A laser cutting head and its motors ride on a carriage over a beam. This cover forms the roof and left side around them; other sheets close the rest. Datum: x from the carriage's middle, y back from the beam's centre line, z from the beam's top.

- Carriage plate: 297 wide, with M5 threads in its left edge at y = -75, 50 and 140, z = 57.5.
- Highest motor: z = 389.
- A cable chain, 90 x 60, leaves through the roof at y = 112 to 172.
- Door in front at y = -222; rear frame at y = 336.6; right wall joins below z = 400.
- Below the side: rails to z = 27, end stops to z = 32, leads behind y = 186 to z = 40, and end covers from y = -162 back, to z = 15.
- The side covers the head's upright guides down to z = -150 in front; the head itself sits ahead of them, inside the door.
- A door latch on the left: two M3, 30 apart, at y = -208, z = 288.
- 0.7 g sideways. 120 a year.

Roof and left side come from one folded sheet, which leaves one long seam instead of two. The roof turns down 29 mm on the right, and the right wall is welded to that lip. With 1.5 mm DC01 the width is 300 mm outside, so the side walls lie flat on the edges of the 297 mm plate.

The roof is at z = 429, about 38 mm over the tallest motor. An opening of 98 x 74 mm lets the cable chain through.

The left side's lower edge has three levels. In front it hangs to z = -150 to screen the head's guides, but only back to y = -166, 4 mm ahead of the end covers. Over the beam it stops at z = 35, which clears the rails by 8 mm and the end stops by 3 mm. Behind, it stops at z = 60, above the leads.

Three 5.5 mm holes meet the plate's edge and two of 3.4 mm hold the latch. Laser cutting makes this stepped edge at no extra cost.

The model, in CadQuery:

```python
"""Housing. Roof and left side, closed from the hatch to the back; the side steps over the beam and the leads behind it.

x runs from the carriage's middle; the beam's centre line lies at y = 670 and its top at z = 1050.
"""

import cadquery as cq

THIN = 1.52
SHEET = 1.9
CLEAR = {3: 3.4, 4: 4.5, 5: 5.5, 6: 6.6, 8: 9, 10: 11}
CATCH_SCREWS = 30
COVER_SCREWS_Y = (595, 720)
COVER_SCREW_Z = 1107.5
SADDLE_Y = (515, 842)
HOUSING_W = 300
HOUSING_Y, HOUSING_TOP, HOUSING_HEMS = (450, 1010), 1479, ((504, 900), (856, 1085), (1010, 1110))
HOUSING_SEAM = 1450
HOUSING_SCREW_Y = 810
LID_SEAT = HOUSING_Y[1] - THIN
WALL_END = LID_SEAT - SHEET
LATCH_Y = 462
LATCH_Z = 1338
Z_CHAIN = (90, 60, 234)


def mid(span):
    return (span[0] + span[1]) / 2


def length(span):
    return span[1] - span[0]


def block(xs, ys, zs):
    return cq.Workplane("XY").box(length(xs), length(ys), length(zs)).translate((mid(xs), mid(ys), mid(zs)))


def about(width, middle=0):
    return (middle - width / 2, middle + width / 2)


half, low = HOUSING_W / 2, HOUSING_HEMS[0][1]
housing = (
    cq.Workplane("XZ", origin=(0, HOUSING_Y[0], 0))
    .polyline([
        (half, HOUSING_SEAM),
        (half, HOUSING_TOP),
        (-half, HOUSING_TOP),
        (-half, low),
        (-half + THIN, low),
        (-half + THIN, HOUSING_TOP - THIN),
        (half - THIN, HOUSING_TOP - THIN),
        (half - THIN, HOUSING_SEAM),
    ])
    .close()
    .extrude(-(WALL_END - HOUSING_Y[0]))
)
# bends: inside, then outside
housing = (
    housing.edges("|Y")
    .filter(lambda e: HOUSING_TOP - 2 * THIN < e.Center().z < HOUSING_TOP - THIN / 2)
    .fillet(THIN)
)
housing = housing.edges("|Y and >Z").fillet(2 * THIN)

for (step, _), (end, hem) in zip(HOUSING_HEMS, HOUSING_HEMS[1:]):
    housing = housing.cut(block(about(HOUSING_W), (step, end), (low, hem)))

chain_slot = block(
    about(Z_CHAIN[0] + 8), (SADDLE_Y[1] - Z_CHAIN[1] - 10, SADDLE_Y[1] + 4), about(10, HOUSING_TOP)
).edges("|Z").fillet(3)
housing = housing.cut(chain_slot)

side = cq.Workplane("YZ", origin=(-half, 0, 0))
cover_holes = (
    side.pushPoints([(y, COVER_SCREW_Z) for y in (*COVER_SCREWS_Y, HOUSING_SCREW_Y)])
    .circle(CLEAR[5] / 2)
    .extrude(THIN)
)
latch_holes = (
    side.pushPoints([(LATCH_Y, z) for z in about(CATCH_SCREWS, LATCH_Z)])
    .circle(CLEAR[3] / 2)
    .extrude(THIN)
)
housing = housing.cut(cover_holes).cut(latch_holes)

result = housing
```
